This plate turns with the pane on a hand-rotated glass lifter, and carries the pane's tilt bearings. Origin is the rotation axis, with the pane upright.

Front face: a spindle with a 24.96 mm pilot, held by four M8 screws on a 34 mm square, and an 84 mm thrust ring. A 13.92 mm locking pin stands 106 mm above the axis and must lock at 0° and 90° each way, with 1.9 kN on it.

Rear face: two bearing lugs are welded on, each covering 44 to 94 mm sideways and from the axis down to 32 mm below it. When the pane is tilted flat, two steel edges at ±96 to 100 mm come to rest against the plate's underside, 34 mm below the axis.

A latch hook, 15 mm thick, is welded on 191 mm above the axis. It is pulled rearward by 770 N at 210 mm. We build 400 a year for outdoor work.

All the interfaces lie on one flat plate, so a 12 mm S355 blank cut by laser does the job and welds well. Pilot bore, locking holes and threads are finished in one set-up, because their spacing sets how squarely the pane locks.

A disc of 124 mm radius leaves at least 10.7 mm of steel outside the three locking holes. These are 14.5 mm, so the pin drops in easily; the 0.58 mm of play at 106 mm is about 0.3°.

Below, the disc is cut straight at 34 mm. The remaining ears are the stop for the flat position. Only a round of 45 mm radius reaches lower, to back the whole thrust ring.

Above, a tongue narrows from 76 to 30 mm and carries the hook. Where it leaves the disc it is 68 mm wide, and 770 N × 86 mm gives 41 MPa. The M8 threads go right through the 12 mm.

The part in CadQuery (millimetres):

```python
"""Index plate."""

import cadquery as cq

MID_Z = 672
CHANNEL_D = 50
HUB_Z = 735
PIVOT_BELOW = 45
INDEX_R, INDEX_T, INDEX_HOLE_R, INDEX_D = 124, 12, 106, 14
INDEX_HOLE_D = INDEX_D + 0.5
TONGUE_W, TONGUE_TOP = 30, 191
PILOT_D = 25
CAP_SCREWS = 34
TILT_Y = -21
EAR_Z = MID_Z + CHANNEL_D + TILT_Y  # laid flat, the flanges stop under the ears

below_ears = (
    cq.Workplane("XY")
    .center(0, EAR_Z - HUB_Z - INDEX_R / 2)
    .rect(3 * INDEX_R, INDEX_R)
    .extrude(INDEX_T)
)
plate = (
    cq.Workplane("XY")
    .circle(INDEX_R)
    .extrude(INDEX_T)
    .cut(below_ears)
    .edges("|Z")
    .edges("<Y")
    .fillet(3)
)

# backs the thrust ring
plate = plate.union(cq.Workplane("XY").circle(PIVOT_BELOW).extrude(INDEX_T))

half = TONGUE_W / 2
tongue = (
    cq.Workplane("XY")
    .polyline([(-38, 110), (38, 110), (half, TONGUE_TOP), (-half, TONGUE_TOP)])
    .close()
    .extrude(INDEX_T)
)
plate = plate.union(tongue)

holes = (
    cq.Workplane("XY")
    .circle(PILOT_D / 2)
    .rarray(CAP_SCREWS, CAP_SCREWS, 2, 2)
    .circle(4)
    .polarArray(INDEX_HOLE_R, 0, 180, 3)
    .circle(INDEX_HOLE_D / 2)
    .extrude(INDEX_T)
)

result = plate.cut(holes)
```
